This piece closes the cold end of a helium expander and passes 45 W at 20 K from a hydrogen condenser into the gas. Measure upwards from its cold face. The condenser weighs 10 kg and hangs there on six M6 screws on an 80 mm circle. A stainless cylinder, 92 mm outside and 89 mm in the bore, ends 147 mm up and must be joined leak-tight. Inside, an 88 mm displacer comes down to 17.5 mm and needs at least 1 mm of clearance. Cold gas leaves its side up to 132 mm above the face and flows down around it. Helium inside reaches 27 bar, with high vacuum outside. We make 300 a year.

Heat has to travel up the wall to meet the gas, so I use OFHC copper, turned from bar as a deep cup. The 9.5 mm wall gives 2,940 mm². At 1,000 W/m·K, 45 W over 100 mm costs about 1.5 K, and half the wall would double that.

The bore is 89 mm, flush with the cylinder, so the gas gap stays at 0.5 mm. The floor is 16 mm thick, which leaves 1.5 mm under the displacer. The M6 holes are blind, with 4.4 mm of copper behind the drill, so no thread can leak.

The cylinder enters a 10 mm socket with 0.05 mm of gap each side for vacuum brazing. A groove at the mouth, 94.5 mm across and 1.5 mm deep, holds the ring of filler wire. After brazing, the cold face is lapped and the outside nickel-plated.

The part in CadQuery (millimetres):

```python
"""Heat station."""

from math import cos, radians, sin
import cadquery as cq


def polar(r, *angles):
    return [(r * cos(radians(a)), r * sin(radians(a))) for a in angles]


PITCH = {3: 0.5, 4: 0.7, 5: 0.8, 6: 1, 8: 1.25, 12: 1.75}
edge = 0.5
station_d, station_h = 108, 157
station_floor, braze_l, braze_play = 16, 10, 0.1
filler_d, filler_h = 94.5, 1.5  # groove for a ring of 1.2 brazing wire
braze_z = station_h - braze_l
cold_holes, cold_tap = polar(40, *range(0, 360, 60)), 10  # M6 for the condenser
tube_d = 92
bore_d = 89


def step(d, z0, z1):
    return cq.Workplane("XY", origin=(0, 0, z0)).circle(d / 2).extrude(z1 - z0)


def rim(d, z):
    return lambda e: abs(e.radius() - d / 2) < 1e-4 and abs(e.Center().z - z) < 1e-4


def drilled(points, d, depth):
    return cq.Workplane("XY").pushPoints(points).circle(d / 2).extrude(depth)


def tapped(points, size, depth):
    core = drilled(points, round(size - PITCH[size], 1), depth + 1.6 * PITCH[size])
    return drilled(points, size, depth).union(core)


result = (
    step(station_d, 0, station_h)
    .edges("%CIRCLE")
    .chamfer(edge)
    .cut(step(bore_d, station_floor, braze_z))
    .cut(step(tube_d + braze_play, braze_z, station_h))
    .cut(step(filler_d, station_h - filler_h, station_h))
    .edges("%CIRCLE")
    .filter(rim(tube_d + braze_play, station_h - filler_h))
    .chamfer(edge)
    .cut(tapped(cold_holes, 6, cold_tap))
)
```
